One axle in the middle of a robot's face carries the frame that tilts both eyes, and four eyelids. Measure outward from its middle; both sides are alike.

- A fixed nylon boss holds it from 0 to 4 mm. A set screw presses on its middle.
- Turning on it: the eye frame's hubs, 4.2 to 7.0 mm; lower lid, 7.2 to 10.8 mm; upper lid, 11.0 to 14.6 mm. All bores are reamed to 3.0 mm.
- The eye frame is one piece, with a hub on each side of the boss, so the axle is pushed through both; the lids then slide on from the ends. The hubs must be kept from coming off, yet be removable.
- The eyeballs begin 18 mm out.
- A stalled lid servo loads the axle with up to 50 N. Take both lids of one side together, acting 13 mm out.
- It runs dry, at up to several blinks a minute, in 20 heads a year.

Both ends are cantilevers, so bending picks the material. Two stalled lids give 2 × 50 × (13 − 4) = 900 N mm at the boss. On a 2.96 mm bar that is 900 / 2.55 = 353 MPa. Aluminium would bend; hardened and tempered 42CrMo4 has ample reserve.

The diameter of 2.96 mm leaves 0.04 mm of play in the reamed hubs. The bar is turned, then ground, because nylon wears on a rough shaft, and lightly oiled against rust in store.

Grooves for 2.3 mm E-clips start 14.7 mm out, 0.1 mm beyond the upper lid, so the clips hold all the hubs and can be pulled off for service. The axle is 33 mm long: each end passes its groove by 1.1 mm and stays 1.5 mm short of the eyeball. Chamfers of 0.4 mm lead the hubs on.

The model, in FreeCAD:

```python
"""Eye axle. One axle through the fixed boss carries the eye frame and all four lids."""

import FreeCAD as App
import Part
from FreeCAD import Vector

LEAD_IN = 0.4
SHAFT_PLAY = 0.04
PIN_D = 3
AXLE_HALF = 16.5
AXLE_GROOVE_X = 14.7
AXLE_GROOVE_W = 0.7
E_CLIP = (2.3, 6, 0.6)  # DIN 6799


def ring(bore, outside, width):
    return Part.makeCylinder(outside / 2, width).cut(Part.makeCylinder(bore / 2, width))


axle = Part.makeCylinder((PIN_D - SHAFT_PLAY) / 2, 2 * AXLE_HALF, Vector(0, 0, -AXLE_HALF))
axle = axle.makeChamfer(LEAD_IN, [e for e in axle.Edges if isinstance(e.Curve, Part.Circle)])
for z in (AXLE_GROOVE_X, -AXLE_GROOVE_X - AXLE_GROOVE_W):
    groove = ring(*E_CLIP[:2], AXLE_GROOVE_W)
    groove.translate(Vector(0, 0, z))
    axle = axle.cut(groove)

result = axle
Part.show(result)
```
